Between each coil side and the iron of a motor stator we need insulation: twelve slots a motor, 48,000 pieces a year.

Measured from the motor's axis, a slot runs from the tooth tips' undersides at 38.5 mm to a flat floor at 54 mm. It is 10.3 mm wide at the tips and 18.6 mm at the floor, and its mouth is 3 mm wide. The stack is 119 mm long. A 2 mm winding needle travels through the mouth along the whole slot. Afterwards a wedge, 9.2 mm wide and 1 mm thick, slides in under the tips, and resin fills what is left.

The supply is up to 750 V. The winding is class F, 155 °C. Every tenth of a millimetre you use is lost to copper.

Film takes the least room from the copper. I use 0.3 mm PPSU, which bears 180 °C; 750 V across it is only 2.5 kV/mm. It is blanked on a steel-rule die and creased hot, so the tool stays cheap and the piece keeps its shape in the slot.

Four creases give a floor, two sides and two lips. The lips lie under the tooth tips, where the wire would otherwise face bare iron. They leave 3.4 mm open, wider than the slot's 3 mm mouth, so the needle cannot catch them. The wedge then laps both lips.

The liner is 125 mm long and stands 3 mm out of the stack at each end, where the wire turns past the sharp edge of the last sheet. It has 0.05 mm of play to the iron so that it slides in, and the resin fills that gap.

CAD program (build123d, mm):

```python
"""Slot liner."""

from math import cos, radians, tan
from build123d import *

STACK_L = 119
SLOTS = 12
TOOTH_W = 10
SLOT_FROM = 38.5
SLOT_TO = 54
SLOT_R = 1
HALF_PITCH = 180 / SLOTS
LINER_T = 0.3
LINER_OUT = 3
LIP_MOUTH, LIP_BEND = 3.4, 0.6  # the liner's lips cover the tooth tips, and the wedge laps them
SLOT_PLAY = 0.05  # liners and wedges slide in, and the resin fills the gap
LINED = SLOT_PLAY + LINER_T


def outline(points, plane=Plane.XY):
    """A closed sketch through (u, v) or (u, v, radius) corners."""
    with BuildSketch() as sketch:
        Polygon(*[p[:2] for p in points], align=None)
        for u, v, *radius in points:
            if radius:
                fillet(sketch.vertices().sort_by_distance((u, v, 0))[0], radius[0])
    return plane * sketch.sketch


WIDENING, ACROSS = tan(radians(HALF_PITCH)), cos(radians(HALF_PITCH))


def slot_half(x, inset=0):
    """Half the width of a slot between two parallel-sided teeth."""
    return x * WIDENING - (TOOTH_W / 2 + inset) / ACROSS


def both_sides(half):
    return half + [(u, -v, *radius) for u, v, *radius in reversed(half)]


LINER_FROM, LINER_TO = SLOT_FROM + SLOT_PLAY, SLOT_TO - SLOT_PLAY
LINER_L = STACK_L + 2 * LINER_OUT

lip, floor = SLOT_FROM + LINED, SLOT_TO - LINED
outer = both_sides([(LINER_FROM, LIP_MOUTH / 2), (LINER_FROM, slot_half(LINER_FROM, SLOT_PLAY), LIP_BEND),
                    (LINER_TO, slot_half(LINER_TO, SLOT_PLAY), SLOT_R)])
inner = both_sides([(lip, LIP_MOUTH / 2), (lip, slot_half(lip, LINED), LIP_BEND - LINER_T), (floor, slot_half(floor, LINED), SLOT_R - LINER_T)])
with BuildPart() as liner:
    extrude(outline(outer + inner[::-1]), LINER_L, dir=(0, 0, 1))

result = liner.part
```
